Inside a dough mixer's column, six electrical units need a common mounting, wired on the bench and put in from the rear. Measure from the line through two M6 threads in the floor, 220 mm apart; heights are above the floor.

- Units, width x height x depth: inverter 120 x 130 x 140; contactor 18 x 70 x 60; relay 36 x 70 x 60; two fuse holders 18 x 70 x 60; terminals 30 x 50 x 40 mm. Together 2.4 kg, facing the rear.
- Each takes two M4 screws, one above the other: 142 mm apart for the inverter, 62 mm for the terminals, 82 mm for the rest.
- Room: column 320 mm wide inside, with a rear opening 278 mm wide; a bearing reaches to 41 mm in front of the line; a fan begins 170 mm behind it; the motor hangs at height 213 mm. Seen from the rear, a switch block on the left wall reaches 37 mm into the column, from 5 to 35 mm in front of the line, and down to height 194 mm.
- Vibration, warm air, some flour dust. It must conduct to earth.
- 300 a year.

The units add up to 240 mm of width, so they fit side by side on one upright face 264 mm wide, which passes the rear opening with 7 mm to spare on each side. The tallest, the inverter, needs its screws 142 mm apart; a height of 188 mm holds them and stays 6 mm under the switch block and 25 mm under the motor.

An angle is enough: one fold, with a 36 mm foot pointing to the rear, where the spanner comes from. Two 6.6 mm holes in the foot lie 22 mm behind the mounting face. The back of the plate then clears the bearing by about 15 mm, and the inverter's front stays some 50 mm from the fan.

I make it of 4 mm mild steel. That gives the twelve M4 holes more than five pitches of thread, so units can be changed without reaching behind for nuts. It is laser-cut, folded and tapped, then zinc plated instead of painted, so that it conducts to the frame through its bolts.

The model, in CadQuery:

```python
"""Electrics plate.

X points to the rear from the mounting face, which stands 22 mm in front of the line through the threads.
Y is the height above the floor. Z runs across from the right edge, seen from the rear; the middle is at 132.
RACK_X is the face's place in the whole mixer.
"""

import cadquery as cq

BRACKET = 4
RACK_X, RACK_W, RACK_H, RACK_FOOT = 405, 264, 188, 36
RACK_BOLTS = [(RACK_X + 22, y) for y in (-110, 110)]
INVERTER, CONTACTOR, TERMINALS = (-68, 98, 120, 130, 140), (5, 125, 18, 70, 60), (112, 125, 30, 50, 40)  # centre: to the right of the middle, seen from the rear, and above the floor; then width, height, depth
RELAY, FUSE, CONTROL_FUSE = (34, 125, 36, 70, 60), (64, 125, 18, 70, 60), (84, 125, 18, 70, 60)
RACK_SCREWS = [(u[0], u[1] + s * (u[3] / 2 + 6)) for u in (INVERTER, CONTACTOR, RELAY, FUSE, CONTROL_FUSE, TERMINALS) for s in (-1, 1)]

RACK_PROFILE = [
    (-BRACKET, 0),
    (RACK_FOOT, 0),
    (RACK_FOOT, BRACKET),
    (0, BRACKET),
    (0, RACK_H),
    (-BRACKET, RACK_H),
]

plate = (
    cq.Workplane("XY")
    .polyline(RACK_PROFILE)
    .close()
    .extrude(RACK_W)
    .edges("|Z and <X and <Y")
    .fillet(2 * BRACKET)
    .edges(cq.selectors.NearestToPointSelector((0, BRACKET, RACK_W / 2)))
    .fillet(BRACKET)
)

screw_holes = (
    cq.Workplane("YZ")
    .pushPoints([(z, RACK_W / 2 - y) for y, z in RACK_SCREWS])
    .circle(2)
    .extrude(-BRACKET)
)
bolt_holes = (
    cq.Workplane("XZ")
    .pushPoints([(x - RACK_X, RACK_W / 2 - y) for x, y in RACK_BOLTS])
    .circle(3.3)
    .extrude(-BRACKET)
)

result = plate.cut(screw_holes).cut(bolt_holes)
```
